Every joint of a recording arm turns in one of these, 25 a year. Heights are from the outer face of the link it stands on, which is 4 mm thick with a 22.3 mm hole. The next link's face lies 10 mm below.

It holds two ball bearings, 8 × 19 × 6 mm, centred at −5 and +9 mm. The first can see 1,390 N in a rare overload. A disc closes the top, 0.4 mm clear of the rim at 23 mm, with two M2 screws on a 30 mm circle, and its 19.96 mm spigot presses on the upper bearing's outer ring at 12 mm. Four M3 cap screws on a 30 mm circle, at 45° to the M2 pair, hold the housing to the link. At four of the five joints, two hardened 4 mm pins at 14 mm radius, in line with the M2 screws, stick out 13.5 mm below, through notches in the link and into slots in the next one, and take up to 640 N each. The set screws of a coupling inside must be reached from opposite sides at 15 and 20 mm.

Both bearings have to share one axis, so I turn the part from 6061-T6 bar and bore both seats and the spigot's register in one chucking. The 19 mm bore is open from the top and ends at a 1 mm lip, against which the spigot clamps the stack.

The first bearing sits in a 22 mm nose that reaches 9 mm down through the link. This brings it close to the load and still leaves 1 mm to the next link. Above 11 mm the bore opens to 20 mm, so the upper ring stands 1 mm proud of its seat and the spigot meets it first.

The body is 36 mm across. Four 6.5 mm flutes let the M3 heads down onto a 3 mm flange and leave 1.75 mm of wall beside the 20 mm bore. The pins press into 3.97 mm reamed holes, 12.5 mm deep, which stop 4 mm short of the M2 holes. The pins measure 4.004 to 4.012 mm, and only 2.5 mm of wall parts them from the 19 mm bore, so pressing them in bulges the bore by about 0.01 mm beside each pin, enough to pinch a bearing. I therefore leave the seats and the register 0.2 mm under size, press the pins in, and only then bore all three to size in the one chucking, which cuts the bulges away. The pins stand 2 mm inside the body's rim, clear of the chuck's jaws. None can be added or changed later without spoiling the bore, so the housings for the fifth joint are set aside without pins. The model below is the finished housing; the pins are parts of their own, so their holes are empty in it. Two 3 mm side holes admit the key.

The part in build123d (millimetres):

```python
"""Housing."""

import math
from build123d import *

M3_CLEAR = 3.4
HOUSING_D, HOUSING_L = 36, 23
FLANGE_T = 3
FLUTE_W = 6.5
HOUSING_PCD = 30
NOSE_D, NOSE_L = 22, 9
BEARING_D = 19
BEARING_W = 6
LIP_D, LIP_T = 16.5, 1
COLLAR_L = 8
BEARING_Z = (LIP_T - NOSE_L, LIP_T - NOSE_L + BEARING_W + COLLAR_L)
STACK_Z = BEARING_Z[1] + BEARING_W
ROOM_D, ROOM_Z = 20, STACK_Z - 1  # the coupling's room
LEAD = 0.4  # chamfers
PIN_R = 14
PIN_DEEP = 12.5
PIN_HOLE = 3.97  # reamed under size, for a press fit; the pins go in before the bore is finished to size
KEY_HOLE_D = 3
COUPLING_Z = STACK_Z + 0.5
GRUBS = ((COUPLING_Z + 2.5, 90), (COUPLING_Z + 7.5, 270))  # height and direction of the coupling's set screws and their key holes
ADAPTER_PCD = 30
M2_DEEP = 6.5
UP = (Align.CENTER, Align.CENTER, Align.MIN)


def ring(diameter, count=4, first=45):
    """Points on a bolt circle."""
    turns = [math.radians(first + 360 * n / count) for n in range(count)]
    return [(diameter / 2 * math.cos(a), diameter / 2 * math.sin(a)) for a in turns]


def flutes():
    """Four flutes that take the heads of the housing screws."""
    with BuildSketch() as cut:
        with PolarLocations(HOUSING_PCD / 2 + FLUTE_W, 4, 45):
            SlotCenterToCenter(2 * FLUTE_W, FLUTE_W)
    return cut.sketch


def radial(z, turn, radius):
    """A place beside the joint's axis, with its z pointing outward."""
    return Pos(0, 0, z) * Rot(0, 0, turn) * Pos(radius, 0, 0) * Rot(0, 90, 0)


cut, outer, nose, seat, room = flutes(), HOUSING_D / 2, NOSE_D / 2, BEARING_D / 2, ROOM_D / 2
with BuildPart() as housing:
    with BuildSketch(Plane.XZ):
        Polygon((LIP_D / 2, -NOSE_L), (nose - LEAD, -NOSE_L), (nose, LEAD - NOSE_L), (nose, 0), (outer - LEAD, 0), (outer, LEAD),
                (outer, HOUSING_L - LEAD), (outer - LEAD, HOUSING_L), (room + LEAD, HOUSING_L), (room, HOUSING_L - LEAD), (room, ROOM_Z + room - seat),
                (seat, ROOM_Z), (seat, BEARING_Z[0]), (LIP_D / 2, BEARING_Z[0]), align=None)
    revolve(axis=Axis.Z)
    extrude(Pos(0, 0, FLANGE_T) * cut, HOUSING_L, mode=Mode.SUBTRACT)
    with Locations(*ring(HOUSING_PCD)):
        Hole(M3_CLEAR / 2)
    with Locations(*ring(2 * PIN_R, 2, 0)):
        Cylinder(PIN_HOLE / 2, PIN_DEEP, align=UP, mode=Mode.SUBTRACT)
    with Locations(*[(x, y, HOUSING_L) for x, y in ring(ADAPTER_PCD, 2, 0)]):
        Hole(2 / 2, M2_DEEP)  # M2
    with Locations(*[radial(z, turn, 0) for z, turn in GRUBS]):
        Cylinder(KEY_HOLE_D / 2, HOUSING_D, align=UP, mode=Mode.SUBTRACT)

result = housing.part
```
